- The inner half of a drone's folding arm, from the centre frame to the hinge; 600 a year.
- Datum: the arm's axis; x from the aircraft's centre, z up.
- Root: a clamp with a 40.08 mm bore grips it from x = 70 to 140. The tip of an M3 screw enters from above at x = 76 and keeps it from turning or sliding.
- Just behind x = 66 lies a cable grip, whose spigot of 36.4 mm enters the tube as far as x = 81 and whose head bears on the tube's end.
- Hinge: a socket with a 40.16 mm bore, from x = 396 to a floor at x = 443, bonded. Three M3 screw tips enter at x = 402, from above and from both sides.
- Power leads run through it.
- Outside, a fairing is bonded on at x = 248. On two arms an antenna clamp with a 40 mm bore sits from x = 300 to 330.
- Load: 190 N upward at x = 929.
- Outdoors, −20 to 40 °C.

Clamp and socket fix the outside at 40 mm, and the cable grip leaves room for a wall of little more than 1.5 mm. So the question is whether 1.5 mm will do. Bending is worst where the tube leaves its clamp, at x = 140: 190 N × 0.789 m = 150 N·m. The section modulus is 1,683 mm³, which gives 89 MPa. 6061-T6 yields at well over twice that.

Tube is sawn from an extrusion and turned to size outside, since as-extruded stock would be too loose in one bore or too tight in the other. It runs from x = 66 to 443, so it reaches the socket's floor. A 0.5 mm chamfer at each end leads it in without scraping off the adhesive.

The four holes are 3.1 mm, a close fit for the screws' tips, and are drilled in a jig so they meet the threads outside. At the hinge the nominal stress is down to 60 MPa, so three holes there are harmless. Anodising guards the surface.

CAD program (CadQuery, mm):

```python
"""Inner tube."""

import cadquery as cq

LEAD_IN = 0.5

TUBE_D, TUBE_WALL = 40, 1.5
TUBE_R = TUBE_D / 2  # turned to size, h9
TUBE_START = 66
PIN_HOLE = 3.1  # takes the tip of an M3 screw
CLAMP_AT = (76, 134)  # x of the root clamp's two flanges; the M3 screw from above enters through the first
FOLD_R = 457
SOCKET_FLOOR = 14
FORK_END = -61
RING_L = 12

INNER_TUBE_X = (TUBE_START, FOLD_R - SOCKET_FLOOR)
RING_PINS_X = FOLD_R + FORK_END + RING_L / 2

tube = (
    cq.Workplane("YZ", origin=(INNER_TUBE_X[0], 0, 0))
    .circle(TUBE_R)
    .extrude(INNER_TUBE_X[1] - INNER_TUBE_X[0])
    .faces("<X or >X")
    .edges()
    .chamfer(LEAD_IN)
    .faces("<X")
    .workplane()
    .hole(TUBE_D - 2 * TUBE_WALL)
)

top_holes = (
    cq.Workplane("XY", origin=(0, 0, TUBE_R))
    .pushPoints([(CLAMP_AT[0], 0), (RING_PINS_X, 0)])
    .circle(PIN_HOLE / 2)
    .extrude(-2)
)
side_holes = (
    cq.Workplane("XZ", origin=(RING_PINS_X, 0, 0))
    .circle(PIN_HOLE / 2)
    .extrude(TUBE_R, both=True)
)

result = tube.cut(top_holes).cut(side_holes)
```
